The screen housing of a service robot is screwed to a steel neck bracket through two plastic walls, each 2.5 mm thick, and this part backs the inner wall so that the screws don't tear through it. Centred on a 22 mm cable passage, the bracket has four M4 threads at 40 mm to each side and 19 mm up and down; a steel sleeve of 6 mm outside diameter surrounds each screw through the walls. A cable bush with a 25 mm flange clips into the passage from inside. A push of 150 N high on the screen pulls about 105 N at each lower screw and 35 N at each upper one. Inside the housing, 190 × 72 mm is free. The robot needs one, so 800 a year.

A screw head alone would press on a ring of about 14 mm² round the sleeve's hole, so 105 N gives 7.5 MPa on the plastic at every such push. A plate that spans all four screws shares the total of 280 N over some 8,000 mm², which is negligible.

It is flat 3 mm DC01, laser cut, tumbled to take the burr off the edges that touch plastic, and zinc plated.

At 140 × 62 mm it reaches 30 mm past the screws sideways and 12 mm above and below, inside the free space. The corners are rounded to 10 mm, so none digs into the wall.

The screw holes are 4.5 mm, smaller than the sleeves. The plate therefore lands on the steel sleeves when the screws are tightened, and the walls aren't crushed. The middle hole is 23 mm: the cable bush passes through and its 25 mm flange rests on the plate.

The model, in CadQuery:

```python
"""Head plate. The origin lies in the middle of the head (the screen housing), 45 mm above the cable passage; y points up the screen, and z = 0 is the face on the plastic wall."""

import cadquery as cq

CLEAR = {2: 2.4, 3: 3.4, 4: 4.5, 5: 5.5, 6: 6.6}
BRACKET_T = 3
NECK_SCREWS = [(x, y) for x in (-40, 40) for y in (-64, -26)]
HEAD_CABLE_Y, HEAD_CABLE_D = -45, 22
HEAD_PLATE_W, HEAD_PLATE_L = 140, 62  # spreads the pull of the neck screws over the head's back


def holes(places, d):
    """Cutters for through holes at each place."""
    return cq.Workplane("XY").pushPoints(places).circle(d / 2).extrude(BRACKET_T)


result = (
    cq.Workplane("XY")
    .center(0, HEAD_CABLE_Y)
    .rect(HEAD_PLATE_W, HEAD_PLATE_L)
    .extrude(BRACKET_T)
    .edges("|Z")
    .fillet(10)
    .cut(holes(NECK_SCREWS, CLEAR[4]))
    .cut(holes([(0, HEAD_CABLE_Y)], HEAD_CABLE_D + 1))
)
```
